Could you draw the bar that holds the eight needles of a 96-well dispenser? It has to come off with all its needles and lines on, and go back to the same place. We'll need 60 a year.

The needles stand in two columns of four on the plates' 9 mm grid, 5 and 14 mm out from the slider's flat face. Each has an M3 thread 4.5 long under a hexagon 5 across flats, and a 1 mm tube ending 29 below the hexagon's seat. That seat sets the tip's height. Wells are 6.8 across.

On the slider's face are two M3 threads, one level with the middle of the needle rows and one 9 behind it, both 8 below the needles' seat. Two 2.5 mm dowels stand out 5 mm, 5 above those threads. Screws go in from the far side.

A needle has to be held at two heights or its tip wanders. The bar is therefore 12 deep: the M3 thread holds the hub at the top, and a 1.1 mm bore guides the tube over the last 5 mm. Even if only that bore guided it, 0.1 mm of play would move the tip, 17 mm below, by about 0.4 mm, well inside a 6.8 mm well.

The bar is a plain block, 19 x 35 x 12, milled from 6061. The flat top is the seat for all eight hexagons, so one cut sets every tip's height. It extends 4 mm past the end needles and 5 mm past the outer column.

Two dowel holes with 0.05 mm of play bring the bar back to its place; two screws through 3.4 mm holes only clamp it. Dowels and screws lie midway between needle rows, so they miss the needle threads.

CAD program (build123d, mm):

```python
"""Needle bar, drawn where it sits in the dispenser: the origin is on the bench under the middle of the base, y runs to the back and z up.
The slider's face is at x = -64, the needles' seat at z = 120."""

from build123d import *

X = Vector(1, 0, 0)
Z = Vector(0, 0, 1)
LOW = (Align.CENTER, Align.CENTER, Align.MIN)
PITCH = {3: 0.5, 4: 0.7, 5: 0.8}  # metric coarse threads
CLEAR = {3: 3.4, 4: 4.5, 5: 5.5}  # their clearance holes
SLIDE = 0.05
SMALL_DOWEL = 2.5
DOWEL_L = 10
WELL_PITCH = 9
OVERTRAVEL = 3
SLIDER_LEFT = -64
PLATE_ROW = -3.5 * WELL_PITCH  # the plates' front row
NEEDLE_COLUMNS = [SLIDER_LEFT - 5 - k * WELL_PITCH for k in range(2)]  # two by four, so that every needle reaches every well
NEEDLE_ROWS = [PLATE_ROW - OVERTRAVEL + (k - 3) * WELL_PITCH for k in range(4)]
NEEDLES = [(x, y) for x in NEEDLE_COLUMNS for y in NEEDLE_ROWS]
BAR_W = 19
BAR_H = 12
BAR_Z = 108
NEEDLE_GUIDE = 1.1
BAR_TOP = BAR_Z + BAR_H
NEEDLE_THREAD = 4.5
BAR_HOLES, BAR_DOWELS = ([(y + WELL_PITCH / 2, BAR_Z + z) for y in NEEDLE_ROWS[1:3]] for z in (4, 9))


def at(point, way=Z):
    """A place whose z axis points that way."""
    return Plane(Vector(point), z_dir=way).location


def level(points, z):
    return [(x, y, z) for x, y, *_ in points]


def block(x0, x1, y0, y1, z0, z1, r=0, mode=Mode.ADD):
    """A block between these faces, its upright edges rounded by r."""
    with BuildSketch(Plane.XY.offset(z0), mode=Mode.PRIVATE) as plan:
        with Locations(((x0 + x1) / 2, (y0 + y1) / 2)):
            RectangleRounded(x1 - x0, y1 - y0, r) if r else Rectangle(x1 - x0, y1 - y0)
    extrude(plan.sketch, z1 - z0, mode=mode)


def drill(points, way, d, depth):
    with Locations(*[at(p, way) for p in points]):
        Cylinder(d / 2, depth, align=LOW, mode=Mode.SUBTRACT)


def tap(points, way, d, depth):
    """Blind threads, drilled three pitches deeper."""
    drill(points, way, d, depth)
    drill(points, way, d - PITCH[d], depth + 3 * PITCH[d])


with BuildPart() as bar:
    block(SLIDER_LEFT - BAR_W, SLIDER_LEFT, NEEDLE_ROWS[0] - 4, NEEDLE_ROWS[-1] + 4, BAR_Z, BAR_TOP)
    drill(level(NEEDLES, BAR_Z), Z, NEEDLE_GUIDE, BAR_H)  # centre the needles at the ANSI/SLAS 4 well pitch
    tap(level(NEEDLES, BAR_TOP), -Z, 3, NEEDLE_THREAD + 1)
    drill([(SLIDER_LEFT, y, z) for y, z in BAR_HOLES], -X, CLEAR[3], BAR_W)
    drill([(SLIDER_LEFT, y, z) for y, z in BAR_DOWELS], -X, SMALL_DOWEL + SLIDE, DOWEL_L / 2 + 1)

result = bar.part
```
